- Joins a robot's removable skirt to the round base cover below it, and guides the skirt into place as it is lowered.
- Datum: the flat underside of the skirt's hem, at 233 mm radius from the robot's axis.
- Hem: 3 mm nylon, with two 4 mm holes 20 mm apart, side by side at that radius.
- Base cover: its inner face is at 240.2 mm radius at the hem and 238.4 mm at 32 mm below. A 4.5 mm hole for an M4 screw lies 21 mm below the hem.
- A flat steel bracket face stands at 224 mm radius, and must not be touched.
- Load: a 110 N push on the skirt, possibly all on one lug.
- The skirt comes off for service, so the M4 joint is used repeatedly.
- 400 a year.

The lug is a small block with one curved, sloping face and holes in two directions. PA12 powder printing makes it in one go, without a mould.

It is 32 mm wide and 32 mm deep. Its outer face follows the cover's inside, so the M4 screw clamps wall to lug without bending the wall. The inner face, at 226 mm radius, clears the bracket by 2 mm. A 45° bevel of about 2.3 mm at the bottom leads the skirt onto the rim.

The skirt's side stays joined for good, so two tapping screws in 2.7 mm pilots do there. The M4 side is opened at each service, so a 5 mm hole takes a threaded insert.

A 110 N push 21 mm below the hem pries on the screws, 7 mm from the lug's edge: 110 × 21 / 7 / 2 = 165 N each. The pilots are 12 mm deep.

The part in CadQuery (millimetres):

```python
"""Hem lug. Screwed under the hem. It leads the skirt onto the base cover's rim, and takes a side screw in its insert."""

import math
import cadquery as cq

BOTTOM_Z = 22
WALL = 3
BASE_Z = BOTTOM_Z - WALL
HEM_Z = 95
BASE_LINE = [(204, BASE_Z), (239, BASE_Z, 14), (244, 110)]
SIDE_SCREW_Z = 74
HEM_LUG, HEM_LUG_R, HEM_LUG_LEAD, HEM_INSERT = (32, 32), 226, 4, (5, 6)  # lugs under the hem, outside the castor brackets, with M4 inserts for the side screws
HEM_SCREW_R = 233
HEM_SCREW_PITCH = 20
HEM_PILOT = (2.7, 12)

(foot_r, foot_z), (top_r, top_z) = BASE_LINE[1][:2], BASE_LINE[2]
slope = (top_r - foot_r) / (top_z - foot_z)


def skin_radius(z, depth=0.0):
    """The radius of the skin's sloping side at a height, at a depth under it."""
    return foot_r + slope * (z - foot_z) - depth * math.hypot(1, slope)


width, height = HEM_LUG
inner, outer = HEM_SCREW_R - HEM_LUG_R, HEM_SCREW_R - round(skin_radius(HEM_Z), 1)
ramp = HEM_LUG_LEAD + WALL

# the round body inside the base cover's wall
skin = (
    cq.Workplane("XZ", origin=(0, HEM_SCREW_R, -HEM_Z))
    .polyline([(0, foot_z), (skin_radius(foot_z, WALL), foot_z), (skin_radius(top_z, WALL), top_z), (0, top_z)])
    .close()
    .revolve(360, (0, 0, 0), (0, 1, 0))
)

# the side screw's insert hole, square to the skin
side_screw = cq.Plane(
    origin=(0, HEM_SCREW_R - skin_radius(SIDE_SCREW_Z), SIDE_SCREW_Z - HEM_Z),
    xDir=(1, 0, 0),
    normal=(0, -1, -slope),
)
insert_hole = cq.Workplane(side_screw).circle(HEM_INSERT[0] / 2).extrude(width, both=True)

lug = (
    cq.Workplane("YZ")
    .polyline([(inner, 0), (outer, 0), (outer, ramp - height), (outer + ramp, -height), (inner, -height)])
    .close()
    .extrude(width / 2, both=True)
    .intersect(skin)
    .faces(">Z")
    .workplane(origin=(0, 0, 0))
    .rarray(HEM_SCREW_PITCH, 1, 2, 1)
    .hole(*HEM_PILOT)
    .cut(insert_hole)
)

result = lug
```
